- Closes a servo motor's rear over encoder and 200 V leads. IP65; about 90 °C inside. 30,000 yearly.
- Datum: front joint, z rearward, y up; angles anticlockwise from the rear.
- Housing: spigot Ø53.8 × 3.2 with O-ring; outline 60 square, Ø11 free at (±24.75, ±24.75). On Ø63: M2.5 threads at 59° + 90° steps, screw heads Ø5.5 × 3 at 31° + 90° steps.
- Encoder socket: Ø12 at (0, −8.2), end z 22; 3 mm sponge on its shoulder at z 18. Cable-plug screws 2.2, at x ±12.2.
- Power connector: centre x −7.2, z 9.8, underside y 29.3. Foot 19.6 wide, z 3.2 to 20.6; neck 14.8 × 8.2 × 5.2 with a toe 7 wide at x −4.95, 0.8 forward, gripping 4 below; gasket 1.5 thick; screws 2.2 at ±5, z 18.2.
- Lead plug: 4.5 wide at its end, on radius 21.6, 62° to 128° over its round ends, end z 3.3, or 4.1 at most; must not back out.
- Leads: keep within 34° to 131°.
- Encoder: its board, Ø45 but cut back for the leads, ends at z 15.1. Its wall, Ø37.6, stands between board and leads up to z 19.6.

Live leads and two connector openings favour an insulating moulding. PBT-GF30 V0 is flame-rated and stands the heat. The cover is 22 mm long with a 2 mm end and about 2.6 mm of wall at the flats; inside and outside lean alike.

The mould opens along z, and a slide forms the power connector's seat. Its window is 0.8 mm longer than the neck needs, so the toe can hook under the wall. A rebate 1.2 deep squeezes the 1.5 mm gasket by a fifth. The end's inner face at z 20 squeezes the sponge from 3 to 2.

Pockets 3.3 deep clear the screw heads. Their sides lean 3°, because the mould's halves shut on them. Notches 7 deep at the rear let M2.5 × 20 screws reach 5 mm into the housing.

Two 1.2 mm ribs at 34° and 131° wall in the leads. A third ends at z 4.4, so it traps the plug even at its rearmost place without pressing on it.

CAD program (CadQuery, mm):

```python
"""Encoder cover, drawn from its front joint.

Z_... is a distance behind the motor's mounting face, which lies 98 in front of that joint.
"""

import math
import cadquery as cq

SIDE = 60
MOUNT_PCD = 70
Z_COVER = 98
LENGTH = 120
COVER_L = LENGTH - Z_COVER
RELIEF_R = 5.5  # room for the mounting screws and their key
EDGE_R = 1.4
LEAD_IN = 0.5
DRAFT = 1
LONG_DRAFT = 0.7
CORE_DRAFT = 3
TIE_PCD = 63
TIE_ANGLE = 31
COVER_SCREW_ANGLE = 90 - TIE_ANGLE
STACK_ROOM = (55.2, 0.8)  # the second is how much further back than usual the lead plug may stand
PHASE_ANGLE = 83
PHASE_STEP = 15
SLIGHT_DRAFT = 0.6
Z_PLUG_END = 101.3
BASE_D = 37.6
POST_HOLE = 2.8
CHAMBER = (34, 131)  # the ribs' angles
CHAMBER_RIB = 1.2
STOP_RIB_R = 22.8  # this rib shuts the lead plug in
Z_RIBS = Z_PLUG_END + 0.3
Z_STOP_RIB = Z_RIBS + STACK_ROOM[1]  # clears the lead plug at its rearmost place
SOCKET_AT = (0, -8.2)
SOCKET_HOLE = 13
PLUG_SCREWS = [(SOCKET_AT[0] + side * 12.2, SOCKET_AT[1]) for side in (-1, 1)]  # they hold the encoder cable's plug
PLUG_BOSS = (4.6, 3.3)
PLUG_HOLE_L = 4.5
COVER_BORE = 54.05
COVER_END = 2
COVER_INSET = 0.35
COVER_EDGE_R = 0.5
HEAD_ROOM_R = 3.05
HEAD_POCKET_R = 3.15  # at the mouth; the pocket's sides lean, since the mould's halves shut on them
HEAD_POCKET_L = 3.3
NOTCH_L = 7
LOBE_CORE = (3.4, 60.4)  # diameter, circle of their places
SEAT_Y = 29.3
TOE_PAD = (9, 4)  # wide, and its depth under the seat
CONNECTOR_BOSS = (4.6, 21.3, 15.6)  # wide, inner end, front end
PILOT_HOLE = 1.75
CONNECTOR_X = 7.2
Z_CONNECTOR = 107.8
FOOT = (19.6, -6.6, 10.8, 3.2)  # wide, front, rear, thick
TAB_SCREWS = ((-5, 8.4), (5, 8.4))
TAB_SCREW_L = 9.5
NECK = (14.8, 8.2, 5.2)
NECK_PLAY = 0.15
TOE = (7, 0.8, -2.25)  # wide, long, its middle's place
GASKET_ROOM = (1.4, 1.2)  # a rebate round the window: wide, deep
WINDOW = (NECK[0] + 2 * NECK_PLAY, NECK[1] + TOE[1] + 2 * NECK_PLAY)


def polar(radius, angle):
    return radius * math.cos(math.radians(angle)), radius * math.sin(math.radians(angle))


def circle_of(pcd, count, first=0):
    return [polar(pcd / 2, first + 360 * k / count) for k in range(count)]


def slope(angle):
    return math.tan(math.radians(angle))


MOUNTS = circle_of(MOUNT_PCD, 4, 45)
COVER_SCREWS = circle_of(TIE_PCD, 4, COVER_SCREW_ANGLE)


def plate(wide, long, radius, at=(0, 0)):
    return cq.Sketch().push([at]).rect(wide, long).reset().vertices().fillet(radius).reset()


def drafted(sketch, start, end, angle):
    """The sketch at z = start, narrowing toward z = end."""
    return cq.Workplane("XY", origin=(0, 0, start)).placeSketch(sketch).extrude(end - start, taper=angle)


def cones(places, z, lower_r, upper_r, height):
    """Upright cones that stand on z."""
    cone = cq.Solid.makeCone(lower_r, upper_r, height)
    return (
        cq.Workplane("XY", origin=(0, 0, z))
        .pushPoints(places)
        .eachpoint(lambda loc: cone.moved(loc), useLocalCoordinates=True)
    )


def body_outline(inset=0):
    a = SIDE / 2 - inset
    b = MOUNTS[0][0] - RELIEF_R - inset
    corners = [
        (a, -b), (a, b), (b, b), (b, a), (-b, a), (-b, b),
        (-a, b), (-a, -b), (-b, -b), (-b, -a), (b, -a), (b, -b),
        (a, -b),
    ]
    middle = (a + b) / 2
    return (
        cq.Sketch()
        .polygon(corners)
        .vertices(cq.selectors.BoxSelector((-middle, -middle, -1), (middle, middle, 1)))
        .fillet(RELIEF_R + inset)
        .reset()
        .vertices("<X or >X or <Y or >Y")
        .fillet(EDGE_R - inset)
        .reset()
    )


def head_rooms(angle, radius):
    """Room for four screw heads, open toward the nearest flat and relief."""
    x, y = polar(TIE_PCD / 2, angle)
    x, y = x + radius / 2, y + radius / 2
    return (
        cq.Sketch()
        .push([(x, y), (-y, x), (-x, -y), (y, -x)])
        .rect(3 * radius, 3 * radius)
        .reset()
        .vertices()
        .fillet(radius)
        .reset()
    )


def head_pockets():
    """Over the tie screws' heads, in the cover's front face."""
    return drafted(head_rooms(TIE_ANGLE, HEAD_POCKET_R), 0, HEAD_POCKET_L, CORE_DRAFT)


def pilot_holes(places, z, deep):
    """For screws of 2.2 that cut their own thread, from z downward."""
    return cones(places, z - deep, PILOT_HOLE / 2 - deep * slope(0.6), PILOT_HOLE / 2, deep)


def on_seat():
    """The power connector's seat on the cover."""
    return cq.Plane(origin=(-CONNECTOR_X, SEAT_Y, Z_CONNECTOR - Z_COVER), xDir=(-1, 0, 0), normal=(0, 1, 0))


def cover_outside():
    return (
        drafted(body_outline(COVER_INSET), 0, COVER_L, LONG_DRAFT)
        .faces(">Z")
        .edges()
        .fillet(COVER_EDGE_R)
        .cut(drafted(head_rooms(COVER_SCREW_ANGLE, HEAD_ROOM_R), COVER_L, COVER_L - NOTCH_L, DRAFT))
        .cut(pilot_holes(PLUG_SCREWS, COVER_L, PLUG_HOLE_L))
    )


def cover_rib(start, angle):
    """From the radius start out into the cover's wall."""
    end = COVER_BORE / 2 + 1
    return cq.Sketch().push([polar((start + end) / 2, angle)]).rect(end - start, CHAMBER_RIB, angle).reset()


def cover_room():
    bore, depth, ribs = COVER_BORE / 2, COVER_L - COVER_END, Z_RIBS - Z_COVER
    wide, inner, front = CONNECTOR_BOSS
    toe = Z_CONNECTOR - NECK[1] / 2 - Z_COVER
    pad = SEAT_Y - TOE_PAD[1] - (depth - toe) * slope(SLIGHT_DRAFT)
    webs = [cover_rib(BASE_D / 2 + 0.1, angle) for angle in CHAMBER]
    webs.append(cq.Sketch().push([(-CONNECTOR_X - TOE[2], pad + TOE_PAD[1] / 2)]).rect(*TOE_PAD).reset())
    room = (
        cq.Workplane("XZ")
        .polyline([(0, 0), (bore + LEAD_IN, 0), (bore, LEAD_IN), (bore - depth * slope(LONG_DRAFT), depth), (0, depth)])
        .close()
        .revolve(360, (0, 0, 0), (0, 1, 0))
        .faces(">Z")
        .edges()
        .fillet(COVER_END / 2)
    )
    for web in webs:
        room = room.cut(drafted(web, depth, ribs, SLIGHT_DRAFT))
    room = room.cut(drafted(cover_rib(STOP_RIB_R, PHASE_ANGLE - PHASE_STEP / 2), depth, Z_STOP_RIB - Z_COVER, SLIGHT_DRAFT))
    for x, _ in TAB_SCREWS:
        room = room.cut(drafted(plate(wide, 2 * wide, 1, (-CONNECTOR_X - x, inner + wide)), depth, front, DRAFT))
    boss_r, boss_l = PLUG_BOSS[0] / 2, PLUG_BOSS[1]
    return room.cut(cones(PLUG_SCREWS, depth - boss_l, boss_r - boss_l * slope(DRAFT), boss_r, boss_l))


def round_window(out):
    """The cover's window, grown all round."""
    return plate(WINDOW[0] + 2 * out, WINDOW[1] + 2 * out, 0.8 + out, (0, TOE[1] / 2))


def cover_seat(out=1):
    """The flat, gasket's rebate, window and screw holes under the power connector."""
    room, rear = 0.4 + 2 * out * slope(DRAFT), LENGTH + 2 - Z_CONNECTOR
    seat = (
        drafted(plate(FOOT[0] + room, rear - FOOT[1] + room, 1 + room / 2, (0, (rear + FOOT[1]) / 2)), out, 0, DRAFT)
        .union(drafted(round_window(GASKET_ROOM[0]), 0, -GASKET_ROOM[1], DRAFT))
        .union(drafted(round_window(0), 0, -8, SLIGHT_DRAFT))
        .union(pilot_holes(TAB_SCREWS, 0, TAB_SCREW_L - FOOT[3] + 0.7))
    )
    return cq.Workplane(obj=seat.val().moved(cq.Location(on_seat())))


cored = COVER_L - COVER_END - HEAD_POCKET_L
lobes = [polar(LOBE_CORE[1] / 2, TIE_ANGLE + 90 * k) for k in (0, 2, 3)]  # the window takes the fourth's place

result = (
    cover_outside()
    .cut(cover_room())
    .cut(cover_seat())
    .cut(head_pockets())
    .cut(cones(lobes, HEAD_POCKET_L, LOBE_CORE[0] / 2, LOBE_CORE[0] / 2 - cored * slope(LONG_DRAFT), cored))
    .cut(cones(COVER_SCREWS, 0, POST_HOLE / 2 + 0.2, POST_HOLE / 2, COVER_L - NOTCH_L))
    .cut(cones([SOCKET_AT], COVER_L - COVER_END, SOCKET_HOLE / 2 + 0.1, SOCKET_HOLE / 2, COVER_END))
)
```
